This is the upright body of a welding robot's pedestal. Take the floor as datum. It stands on a 20 mm floor plate and carries a 19.5 mm round flange, whose top is at 790 mm. The robot bolts to that flange on a 436 mm circle of M16 holes, so stay within 420 mm outside. A cable loop hangs inside and needs 270 mm clear.

In service the robot puts up to 2.3 kN m of bending on the top. That may move the robot's tool flange, 1.79 m out, by 0.1 mm at most. If an axis runs into its stop, expect 6.5 kN m of bending or 5.4 kN m of torsion. The site is a dry welding shop with spatter. We need 200 a year.

The two plates leave a length of 790 − 20 − 19.5 = 750.5 mm. A round tube suits the torsion and the cable loop. I take S235, 381 mm outside with a 10 mm wall, which leaves 361 mm inside. That lies between the standard tubes of 355.6 and 406.4 mm, so it is rolled from 10 mm plate, welded along its seam and sawn to length.

Stiffness sets the size. With I = 2.0 × 10⁸ mm⁴, 2.3 kN m tilts the top by 2.3 × 10⁶ × 750.5 / (210,000 × 2.0 × 10⁸) = 0.041 mrad. That is 0.07 mm at 1.79 m. A 300 mm tube with the same wall would still take the cable loop, but would give about 0.15 mm and fail.

Strength is no issue: 6.5 kN m over a section modulus of 1.05 × 10⁶ mm³ is 6 MPa.

CAD program (build123d, mm):

```python
"""Pedestal tube. z = 0 is its lower end, on the floor plate, 20 mm above the floor."""

from build123d import *

GROUND = 0.5  # taken off plates that are ground flat
FLOOR_T = 20
PEDESTAL_D = 381
PEDESTAL_WALL = 10
PEDESTAL_H = 790
BASE_FLANGE_T = 20
PEDESTAL_FLANGE_T = BASE_FLANGE_T - GROUND
d = PEDESTAL_D
wall = PEDESTAL_WALL
length = PEDESTAL_H - FLOOR_T - PEDESTAL_FLANGE_T

with BuildPart() as tube:
    with BuildSketch():
        Circle(d / 2)
        Circle(d / 2 - wall, mode=Mode.SUBTRACT)
    extrude(amount=length)

result = tube.part
```
